- Carries a drone motor on top of a box clamped round the arm tube. The same part closes the box underneath.
- Datum: rotor axis, x outward along the arm.
- The box's M2.5 screws pass at x -21.5 and +19.5, y ±11.
- Motors fix with M3 screws from below, in crosses of 16, 19 or 25 mm at 45° to the arm. The shaft's end, up to 8 mm across, may stand out below the motor.
- The tube's top lies 3.75 mm under the plate.
- Thrust is 15 N upward.
- Low mass; outdoor use. Carbon can't be cut in house, and cost matters.
- 4,000 a year.

Thrust bends the plate between two rows of screws 41 mm apart. Taken as a load at mid-span, that is 15 × 41 / 4 = 154 N mm. About 23 mm of width is left beside the centre hole, so at 1.5 mm thick the stress is about 18 MPa. Phenolic laminate carries that with a good margin, and it can be drilled and routed in house.

Four 3.1 mm slots run outward at 45°, with screw centres from 8 to 12.5 mm off the axis. They cover every cross from 16 to 25 mm, so one plate suits all the motors. A 9 mm centre hole clears the shaft's end.

The outline is about 49 x 32 mm and follows the four 2.8 mm screw holes closely to save mass. There is also a 4.5 x 9 mm window towards the arm's root and a curved slot at the outer end.

CAD program (FreeCAD, mm):

```python
"""Motor plate."""

import math

import FreeCAD as App
import Part
from FreeCAD import Vector

CLEAR_D = 2.8
PLATE_T = 1.5
WINDOW_R = 1.2
BOX_SCREWS_X, BOX_SCREW_PITCH = (-21.5, 19.5), 22
MOTOR_PLATE_HALF = [(-24.3, 14, 2.8), (0, 16, 20), (22.3, 14, 2.8)]
MOTOR_PLATE_BOW, MOTOR_PLATE_HEEL = (26.5, 0, 30), (-22.8, 0, 30)
MOTOR_HOLE_D, MOTOR_SLOT_W, MOTOR_BOLTS = 9, 3.1, (16, 25)  # M3 cross of 22xx outrunners: 16, 19 and 25 mm
WIRE_WINDOW_AT, WIRE_WINDOW = -16, (4.5, 9)
BOW_SLOT = [(19.5, -7.5, 1.2), (22.8, -7.5, 1.2), (24.2, 0, 20), (22.8, 7.5, 1.2), (19.5, 7.5, 1.2)]
SIDES = (1, -1)


def outline(corners):
    """A polygon through corners (x, y, radius)."""
    points = [Vector(x, y, 0) for x, y, _ in corners]
    arcs = []
    for i, (x, y, radius) in enumerate(corners):
        corner = points[i]
        back = (points[i - 1] - corner).normalize()
        ahead = (points[(i + 1) % len(points)] - corner).normalize()
        half = back.getAngle(ahead) / 2
        reach = radius / math.tan(half)
        middle = (back + ahead).normalize() * (radius / math.sin(half) - radius)
        arcs.append((corner + back * reach, corner + middle, corner + ahead * reach))
    edges = []
    for arc, following in zip(arcs, arcs[1:] + arcs[:1]):
        edges.append(Part.Arc(*arc).toShape())
        edges.append(Part.LineSegment(arc[2], following[0]).toShape())
    return Part.Wire(edges)


def flipped(corners):
    """The corners mirrored in the x axis, in reverse order."""
    return [(x, -y, radius) for x, y, radius in corners[::-1]]


def slot(x1, x2, width):
    """A slot along x with its end centres at x1 and x2."""
    r = width / 2
    return Part.Wire([
        Part.LineSegment(Vector(x1, -r, 0), Vector(x2, -r, 0)).toShape(),
        Part.Arc(Vector(x2, -r, 0), Vector(x2 + r, 0, 0), Vector(x2, r, 0)).toShape(),
        Part.LineSegment(Vector(x2, r, 0), Vector(x1, r, 0)).toShape(),
        Part.Arc(Vector(x1, r, 0), Vector(x1 - r, 0, 0), Vector(x1, -r, 0)).toShape(),
    ])


def plate_of(wire):
    """The wire's area, as thick as the plate."""
    return Part.Face(wire).extrude(Vector(0, 0, PLATE_T))


rim = outline([*MOTOR_PLATE_HALF, MOTOR_PLATE_BOW, *flipped(MOTOR_PLATE_HALF), MOTOR_PLATE_HEEL])
bow_slot = outline(BOW_SLOT)

cuts = [plate_of(bow_slot), Part.makeCylinder(MOTOR_HOLE_D / 2, PLATE_T)]

motor_slot = plate_of(slot(MOTOR_BOLTS[0] / 2, MOTOR_BOLTS[1] / 2, MOTOR_SLOT_W))
for angle in (45, 135, 225, 315):
    cuts.append(motor_slot.rotated(Vector(0, 0, 0), Vector(0, 0, 1), angle))

dx, dy = WIRE_WINDOW[0] / 2, WIRE_WINDOW[1] / 2
cuts.append(plate_of(outline([
    (WIRE_WINDOW_AT - dx, -dy, WINDOW_R),
    (WIRE_WINDOW_AT + dx, -dy, WINDOW_R),
    (WIRE_WINDOW_AT + dx, dy, WINDOW_R),
    (WIRE_WINDOW_AT - dx, dy, WINDOW_R),
])))

for x in BOX_SCREWS_X:
    for side in SIDES:
        cuts.append(Part.makeCylinder(CLEAR_D / 2, PLATE_T, Vector(x, side * BOX_SCREW_PITCH / 2, 0)))

result = plate_of(rim).cut(cuts)
Part.show(result)
```
